Two motor leads, 0.55 mm thick and one above the other, run along a groove in the top of a drone's spoke and must be hidden and kept down. With the motor's axis and the hull's seam plane as datum, the spoke's top face is 2.7 mm wide, lies 1.15 mm below the seam at a radius of 22.5 mm, and falls toward the motor at 19.5°. The groove is 1.2 mm wide and 2.5 mm deep; the leads fill it to about 1.3 mm below the face. It runs on through the pod's collar, 6.05 mm in outer radius, and through the ring's wall. Inside the collar a motor cap's lower edge comes down to -7.8 mm, at radii of 4.2 to 5 mm, and is bevelled from there out to 5.3 mm at -7.2 mm; at the ring a shell's wall closes at the seam, at radii of 22.5 to 23.3 mm. Propeller blades pass 2.1 mm above the spoke's face. Only downwash, under 0.2 N, and the leads' spring load it. We need 800,000 a year.

With so little load, the cover needs no fastener of its own if its neighbours can trap it. Its keel therefore runs on past both ends of the visible top: the inner end lies 0.1 mm under the motor cap, and the outer end 0.1 mm under the shell's wall.

The top is a strip 2.7 mm wide and 0.8 mm thick that completes the spoke and leaves 1.3 mm to the blades. Its upper edges are rounded by 0.4 mm. The keel is 0.8 mm wide, so it drops into the 1.2 mm groove without force, and reaches 1.25 mm below the spoke's face, just above the leads. It keeps them down without pinching them.

I mould it in PP. The piece lies on its side in the mould, so the halves part flat through the keel.

CAD program (CadQuery, mm):

```python
"""Lead cover. The thick spoke's top. Its keel lies over the leads, with one end under the cap and the other under the shell.
The origin is on the motor's axis, 25.5 mm below the seam, and x runs outward along the spoke."""

import math
import cadquery as cq

BORE_R = 22.5
WALL = 0.8
DRAFT = 1
FIT = 0.2  # play between mouldings that slip together or latch
COLLAR_R = 6.05
SPOKE_ROUND = 0.4
LEAD_SPOKE_T = 2.7
SPOKE_TOP, SPOKE_SLOPE = 25.15, 19.5  # height at the ring's bore, and degrees
COVER_T = 0.8
KEEL_T = 0.8
KEEL_DEPTH = 2.05
CAP_Z = 17.7
CAP_R = 4.95
CAP_SKIRT_R = 5.3


def tan(degrees):
    return math.tan(math.radians(degrees))


def spoke_top(r):
    return SPOKE_TOP - (BORE_R - r) * tan(SPOKE_SLOPE)


def sloping_bar(thick, top, bottom, r0, r1, rounded=()):
    """A bar along the spokes' slope from radius r0 to r1, its heights from their upper edge, rounded below (0) or above (1)."""
    foot = thick / 2 - (top - bottom) * tan(DRAFT)
    way = cq.Vector(r1 - r0, 0, spoke_top(r1) - spoke_top(r0))
    z = spoke_top(r0)
    outline = (
        cq.Workplane("YZ", origin=(r0, 0, 0))
        .polyline([(-foot, z + bottom), (foot, z + bottom), (thick / 2, z + top), (-thick / 2, z + top)])
        .close()
    )
    section = cq.Face.makeFromWires(outline.val())
    if rounded:
        corners = [v for level in rounded for v in cq.Workplane(obj=section).vertices(("<Z", ">Z")[level]).vals()]
        section = section.fillet2D(SPOKE_ROUND, corners)
    return cq.Workplane(obj=cq.Solid.extrudeLinear(section, way))


toe, heel, end = CAP_R - 0.35, CAP_SKIRT_R + FIT, BORE_R + WALL - 0.1
cover = (
    cq.Workplane("XZ")
    .polyline([
        (toe, spoke_top(toe) - KEEL_DEPTH), (end, spoke_top(end) - KEEL_DEPTH), (end, spoke_top(end)), (heel, spoke_top(heel)),
        (heel, CAP_Z + 0.55), (heel - 0.35, CAP_Z - 0.1), (toe, CAP_Z - 0.1),
    ])
    .close()
    .extrude(KEEL_T / 2, both=True)
    .union(sloping_bar(LEAD_SPOKE_T, 0, -COVER_T, COLLAR_R + FIT, BORE_R - FIT, (1,)))
)

result = cover
```
